Four push keys at the back of a bowl-shaped child's lamp.
- Datum: the bowl's vertical axis, and the height of the key centres.
- Wall openings: 7.5 mm across, at 5.5 and 16.5 mm either side of the middle. The wall is 2 mm thick; its outside has a radius of 52.5 mm at 6.5 mm below the centres and 55.5 mm at 2.5 mm above.
- Switches: one behind each opening, its 3.5 mm plunger ending on a straight line 47 mm behind the axis. Each needs 1.6 N and moves 0.25 mm.
- Supports: a straight deck edge 46.9 mm behind the axis, 33 mm wide, 8.5 to 10.5 mm above the centres; two bowl ribs facing it at 48.05 mm, 21.3 mm either side, up to 10.5 mm.
- A child presses with 3 N at most. Keys must return and not rattle.
- Assembly is by hand; few loose pieces.
- 100,000 a year.

Four loose keys would mean four pieces to hold while the switches go in. One ABS moulding carries them all, parted at its flat back.

A bar 44.6 mm long and 1 mm thick sits in the 1.15 mm between deck edge and ribs, so it needs no screws. The keys themselves locate it in the wall.

A plain bar rattles: nothing takes up the 0.15 mm of play, so it rocks and the keys can swing about 0.4 mm off their switches. This bar therefore has a ridge 0.3 mm high on its front opposite each rib. It is 1.3 mm thick there, 0.15 mm more than the gap, so its ends bend and press it against the deck edge with about 0.2 N each. Its middle bows out some 0.2 mm, which holds the inner keys about 0.1 mm off their switches; they stay still there, and their press takes about 0.1 N more.

Until the deck is in, the bar can stand 0.15 mm in its way. A 0.3 mm bevel along the bar's upper back edge lets the deck slide in; the back half of the mould forms it.

From the bar hang two cross arms, each with a key at either end. The arms are 1.6 mm wide and 1 mm thick, and a key moves by bending and twisting them. The switch takes 1.6 of the 3 N; the whole press is estimated at 2.3 N, to be tested.

The keys are nearly 7 mm across and stand 0.7 mm proud, their faces following the bowl. They are cored from behind on both sides of a 1.1 mm rib, which avoids a thick lump and still pushes the plunger in its middle.

The model, in CadQuery:

```python
"""Button strip. The origin is on the bowl's axis, 45 mm below the key centres; Z is up and +Y is the back of the lamp, the way the keys face."""

from math import radians, tan
import cadquery as cq

DRAFT = 1
BOWL = [(18, 16), (30.5, 18.5), (39, 22.5), (47.5, 30), (52.5, 38.5), (55.5, 47.5), (56.5, 58.5)]
BOWL_R, RIM_Z = BOWL[-1]
DECK_Z = 55.5
KEY_X = (-16.5, -5.5, 5.5, 16.5)
KEY_Z = 45
KEY_D = 7
KEY_PROUD = 0.7
KEY_CORE = (3.2, 6, 6, 3.2)
STRIP_Y, ARM_T, ARM_W, ARM_Z, BAR_X, BAR_H = 47, 1, 1.6, 50.8, 22.3, 2.5
KEY_PITCH = KEY_X[1] - KEY_X[0]
RIDGE_W, RIDGE_H, BEVEL = 2, 0.3, 0.3  # the ridges are wide enough to meet the bowl's ribs wherever the keys sit in their openings


def slope(height, angle=DRAFT):
    return height * tan(radians(angle))


def post(d, height, draft=0.6):
    """A drafted boss or core pin that has its diameter at the tip."""
    return cq.Solid.makeCone(d / 2 + slope(height, draft), d / 2, height)


def rib(length, width, height):
    """A drafted rib that has its size at the tip."""
    more = 2 * slope(height, 0.6)
    return (
        cq.Workplane("XY")
        .rect(length, width)
        .workplane(offset=height)
        .rect(length + more, width + more)
        .loft()
    )


def dome(points, inset, tangents):
    """What lies between Z and a smooth profile that is moved toward Z by inset."""
    curve = cq.Edge.makeSpline([cq.Vector(*p) for p in points], [cq.Vector(*t) for t in tangents])
    moved = [
        curve.positionAt(k / 16) + curve.tangentAt(k / 16).cross(cq.Vector(0, 0, -inset))
        for k in range(17)
    ]
    return (
        cq.Workplane("XZ")
        .spline([(p.x, p.y) for p in moved], tangents=[(t.x, t.y) for t in (curve.tangentAt(0), curve.tangentAt(1))])
        .lineTo(0, moved[-1].y)
        .lineTo(0, moved[0].y)
        .close()
        .revolve(360, (0, 0, 0), (0, 1, 0))
    )


def bowl_body(inset=0):
    return dome([*BOWL, (BOWL_R + slope(2), RIM_Z + 2)], inset, ((1, 0), (slope(1), 1)))


STRIP_BACK = cq.Plane(origin=(0, STRIP_Y, 0), xDir=(-1, 0, 0), normal=(0, 1, 0))


def make_button_strip():
    key = post(KEY_D - 0.2, 10)
    strip = (
        cq.Workplane(STRIP_BACK)
        .pushPoints([(x, KEY_Z) for x in KEY_X])
        .eachpoint(lambda loc: key.moved(loc), True)
        .combine()
        .intersect(bowl_body(-KEY_PROUD))
    )
    strip = strip.pushPoints([(0, DECK_Z - BAR_H / 2)]).rect(2 * BAR_X, BAR_H).extrude(ARM_T)
    # a ridge at each end meets a rib of the bowl, and springs the bar against the deck edge
    strip = (
        strip.pushPoints([(x, DECK_Z - BAR_H / 2) for x in (RIDGE_W / 2 - BAR_X, BAR_X - RIDGE_W / 2)])
        .rect(RIDGE_W, BAR_H)
        .extrude(ARM_T + RIDGE_H)
    )
    # each pair of keys hangs on a cross arm
    strip = (
        strip.pushPoints([(x, (ARM_Z + DECK_Z) / 2) for x in (-KEY_PITCH, KEY_PITCH)])
        .rect(ARM_W, DECK_Z - ARM_Z)
        .extrude(ARM_T)
    )
    strip = (
        strip.pushPoints([(-KEY_PITCH, ARM_Z), (KEY_PITCH, ARM_Z)])
        .rect(KEY_PITCH + ARM_W, ARM_W)
        .extrude(ARM_T)
    )
    strip = (
        strip.pushPoints([(x, (KEY_Z + ARM_Z) / 2) for x in KEY_X])
        .rect(ARM_W, ARM_Z - KEY_Z)
        .extrude(ARM_T)
    )
    for x, depth in zip(KEY_X, KEY_CORE):  # each key is cored on both sides of the rib that pushes the switch
        core = cq.Workplane(obj=post(KEY_D - 2.6, depth)).cut(rib(KEY_D, 1.1, depth)).val()
        place = cq.Location(STRIP_BACK) * cq.Location((x, KEY_Z, 0))
        strip = strip.cut(cq.Workplane(obj=core.moved(place)))
    return strip.faces(">Z").edges("<Y").chamfer(BEVEL)  # lets the deck slide in behind the bar


result = make_button_strip()
```
